This is the backbone of a robot's lift column. Heights are from the turntable it stands on, depths from the column's axis.

A 15 mm profile rail, 540 mm long, lies on its front with its back face 24 mm ahead of the axis: nine M4 screws, 60 mm apart, the middle one at 287 mm. A top plate rests on it at 559 mm, with four M3 screws ±34.9 mm across, 21.6 mm ahead and 20 mm behind. Two brackets, which adapt to its width, hold its sides with M5 screws 13 mm behind the axis, 32 and 90 mm up. Two 3 mm dowels in the turntable locate it, ±30 mm across and 21.6 mm ahead.

A belt 34 mm wide passes from front to back, 3 to 13 mm up. Cables rise on the axis; some come forward at 365 mm on the right and 480 mm on the left, with plugs up to 17 x 6 mm. A clamp inside holds the rising cables with two M3 screws, ±14 mm across at 320 mm. On the front, a home sensor takes an M3 screw 33 mm to the left at 507 mm, and a flat-cable clamp an M2.5 screw 30.3 mm to the right at 307 mm. The cover leaves 84 mm of width.

The arm bends it forward with up to 54 N m, at heights up to 520 mm. A 0.25 kg load 567 mm ahead of the rail may sag 0.1 mm. 150 a year.

Sag rules out a flat bar. A 76.2 x 6.35 mm bar has a second moment of 1,630 mm⁴ and would let the load down by about 3.6 mm. A channel 76.2 x 50.8 mm with 6.35 mm walls has 263,000 mm⁴ and sags 0.02 mm. Its open back also takes the rising cables.

I saw it from 6061-T6 channel and mill it to 559 mm. The rail's seat, 0.8 mm deep, is milled in the same set-up as its nine threads. One flank of the seat aligns the rail; the other stands 0.5 mm clear.

An opening 42 mm wide and 16 mm high at the foot passes the belt, and two 22 x 7 mm slots pass the plugs. Their round ends leave a 6 mm thick plug 18.6 mm of width. Slots 18 mm long would pass it only up to 14.6 mm wide, 2.4 mm short of the largest. I ask for rubber grommets of 22 x 7 mm to line them, instead of 18 x 7 mm. Their 0.5 mm wall leaves a 6 mm thick plug only 15 mm of width, so each is slipped over its plug and pressed in once the plug is through. The side walls are tapped M5 for the brackets, and the web's lower end has the two dowel holes. At 54 N m the stress is only 7 MPa.

The model, in build123d:

```python
"""Spine. The origin is on the turntable, at the middle of the channel's front face, 24.8 mm ahead of the column's axis; +Y points to the back."""

from build123d import *

UP = (0, 0, 1)
DOWN = (0, 0, -1)
RIGHT = (1, 0, 0)
BACK = (0, 1, 0)
FRONT = (0, -1, 0)
PITCH = {1.6: 0.35, 2: 0.4, 2.5: 0.45, 3: 0.5, 4: 0.7, 5: 0.8, 6: 1, 8: 1.25}


def both_sides(x, ys, z):
    return [(s * x, y, z) for s in (-1, 1) for y in ys]


def at_height(points, z):
    return [(p[0], p[1], z) for p in points]


QUARTER = 6.35
SENSOR_HOLE = -3
BUFFER_L = 16
CLAMP_SCREWS = both_sides(14, [0], 0)
RIBBON_SCREW = [(-3.2, 7, 0)]
PIN_D = 3
PIN_HOLE = 7
PIN_FIT = 0.02
LIFT_STROKE = 457
SCREW_Y = -66
CARRIAGE_H = 70
CARRIAGE_BACK = 18
SPINE_L = 2 * BUFFER_L + CARRIAGE_H + LIFT_STROKE
SPINE_W, SPINE_D, RAIL_SEAT, BELT_GATE = 76.2, 50.8, 0.8, (42, 16)
LIFT_RAIL = dict(w=15, h=12.5, length=540, pitch=60, count=9, thread=4, seat=7.2)  # 15 mm profile rail
LIFT_BLOCK = dict(w=52, length=40, under=4.5, top=24, holes=both_sides(20.5, [0], 24), thread=5, depth=9)
LIFT_RAIL_AT = 287
RAIL_Y = SCREW_Y + CARRIAGE_BACK + LIFT_BLOCK["top"]
SPINE_Y = RAIL_Y - RAIL_SEAT
SPINE_TOP_SCREWS = both_sides((SPINE_W - QUARTER) / 2, (QUARTER / 2, SPINE_D - 6), 0)
SPINE_PINS = both_sides(30, [QUARTER / 2], 0)
CABLE_SLOT, TRUNK_SLOT_AT, SENSOR_SLOT_AT, LIFT_SENSOR_AT, SPINE_CLAMP_Z = (22, 7), (28.2, 365), (-28.2, 480), (-33, 510), 320
LOOP_X = 33.5
LOOP_CLAMPS_Z = (300, 8)
GUSSET_SIDE = [(13, 32), (13, 90)]


def facing(point, way):
    return Location(Plane(origin=point, z_dir=way))


def block(x0, x1, y0, y1, z0, z1, mode=Mode.ADD):
    with Locations(((x0 + x1) / 2, (y0 + y1) / 2, (z0 + z1) / 2)):
        Box(abs(x1 - x0), abs(y1 - y0), abs(z1 - z0), mode=mode)


def boss(points, way, d, length, mode=Mode.ADD):
    with Locations(*[facing(p, way) for p in points]):
        Cylinder(d / 2, length, align=(Align.CENTER, Align.CENTER, Align.MIN), mode=mode)


def drill(points, way, d, depth):
    boss(points, way, d, depth, Mode.SUBTRACT)


def tap(points, way, thread, depth):
    """A blind tapped hole; its core runs on under the tap."""
    drill(points, way, thread, depth)
    drill(points, way, thread - PITCH[thread], depth + 2 * PITCH[thread])


def rail_holes(rail):
    return [(k - (rail["count"] - 1) / 2) * rail["pitch"] for k in range(rail["count"])]


def moved_to(frame, points):
    return [tuple((frame * Pos(*p)).position) for p in points]


LIFT_RAIL_SCREWS = [(0, RAIL_SEAT, LIFT_RAIL_AT + z) for z in rail_holes(LIFT_RAIL)]
LIFT_SENSOR = Pos(LIFT_SENSOR_AT[0], 0, LIFT_SENSOR_AT[1]) * Rot(90, 0, 0)
SPINE_CLAMP = Pos(0, QUARTER, SPINE_CLAMP_Z) * Rot(-90, 0, 0)
LOOP_TOP = Pos(LOOP_X, 0, LOOP_CLAMPS_Z[0]) * Rot(90, 0, 0)

with BuildPart() as spine:
    block(-SPINE_W / 2, SPINE_W / 2, 0, SPINE_D, 0, SPINE_L)
    block(QUARTER - SPINE_W / 2, SPINE_W / 2 - QUARTER, QUARTER, SPINE_D, 0, SPINE_L, Mode.SUBTRACT)
    block(-LIFT_RAIL["w"] / 2, LIFT_RAIL["w"] / 2 + 0.5, 0, RAIL_SEAT, 0, SPINE_L, Mode.SUBTRACT)  # the left flank aligns the rail
    with BuildSketch(Plane.XZ):
        RectangleRounded(BELT_GATE[0], 2 * BELT_GATE[1], 3.5)
        with Locations(TRUNK_SLOT_AT, SENSOR_SLOT_AT):  # their round ends still pass a plug of 17 x 6
            SlotOverall(*CABLE_SLOT, rotation=90)
    extrude(amount=-QUARTER, mode=Mode.SUBTRACT)
    drill(LIFT_RAIL_SCREWS, BACK, 4, QUARTER)
    drill(moved_to(LOOP_TOP, RIBBON_SCREW), BACK, 2.5, QUARTER)
    tap(moved_to(LIFT_SENSOR, [(0, SENSOR_HOLE, 0)]), BACK, 3, 5)
    drill(moved_to(SPINE_CLAMP, CLAMP_SCREWS), FRONT, 3, QUARTER)
    drill([(-SPINE_W / 2, y - SPINE_Y, z) for y, z in GUSSET_SIDE], RIGHT, 5, SPINE_W)
    tap(at_height(SPINE_TOP_SCREWS, SPINE_L), DOWN, 3, 8)
    drill(SPINE_PINS, UP, PIN_D + PIN_FIT, PIN_HOLE)

result = spine.part
```
